Each end of an inspection robot carries a bought safety edge, a rubber strip that stops the drives when it is touched. Something rigid has to back it up over its full length.

- The edge is 646 mm long and 25 mm high. Its flat rail has three M5 threads, 11.5 mm deep, at the middle and 150 mm to each side.
- Two steel arms, 25 mm square, meet the back at 55.5 mm either side of the middle.
- Allow for 400 N pushing on the edge at its very end.
- The edge must be replaceable from behind with a hex key.
- Closing plates, 1.5 mm thick, are welded on the ends.
- Outdoors. 200 a year.

With a plate on each end, 643 mm of bar make up the edge's 646. I saw it from 25 x 25 x 1.5 mm square tube in S355. It matches the rail's height and the arms' width, and welds flush.

A push at the end bends it at the arm's outer face, 253 mm in: 400 × 253 = 101 N m. With a section modulus of 1040 mm³ that is 97 MPa, well under the yield of 355.

The screws would crush a tube if they clamped both walls. So each has a 10 mm hole in the rear wall, through which its head passes, and a 5.5 mm hole in the front wall, on whose inside it bears. An M5 x 12 screw then engages 10.5 mm of the rail, and a hex key reaches it from behind. The holes lie clear of the arms' welds.

Without a drain, rain that gets in at the 10 mm holes would stand 6 mm deep between the closing plates, and rust the tube from inside. So the bar has a 6 mm hole through the middle of its underside, 20 mm from each end, clear of the plates' welds. It must be welded to the arms with these holes down.

CAD program (OpenSCAD, mm):

```openscad
// Bumper bar. It runs along z from one end, with its back toward +x and its underside toward -y.

$fn = 96;

CLEAR = 5.5;  // ISO 273 clearance hole for M5
SINK = 10;  // counterbore for an M5 ISO 4762 head
TUBE = 25;
TUBE_T = 1.5;
BUMPER_L = 643;
EDGE_SCREWS = [-150, 0, 150];
DRAIN_D = 6;
DRAIN_IN = 20;  // from each end
eps = 0.01;

length = BUMPER_L;
holes = [for (y = EDGE_SCREWS) BUMPER_L / 2 + y];

// A round cut from its mouth at z = 0 down to depth.
module bore(d, depth) {
    translate([0, 0, -depth])
        cylinder(d = d, h = depth + eps);
}

difference() {
    linear_extrude(length)
        difference() {
            square(TUBE, center = true);
            square(TUBE - 2 * TUBE_T, center = true);
        }
    for (z = holes)
        translate([TUBE / 2, 0, z])
            rotate([0, 90, 0]) {
                bore(SINK, TUBE / 2);  // the screw's head goes through, and bears on the front wall
                bore(CLEAR, TUBE + eps);
            }
    for (z = [DRAIN_IN, length - DRAIN_IN])
        translate([0, -TUBE / 2, z])
            rotate([90, 0, 0])
                bore(DRAIN_D, 2 * TUBE_T);  // lets rain out through the underside
}
```
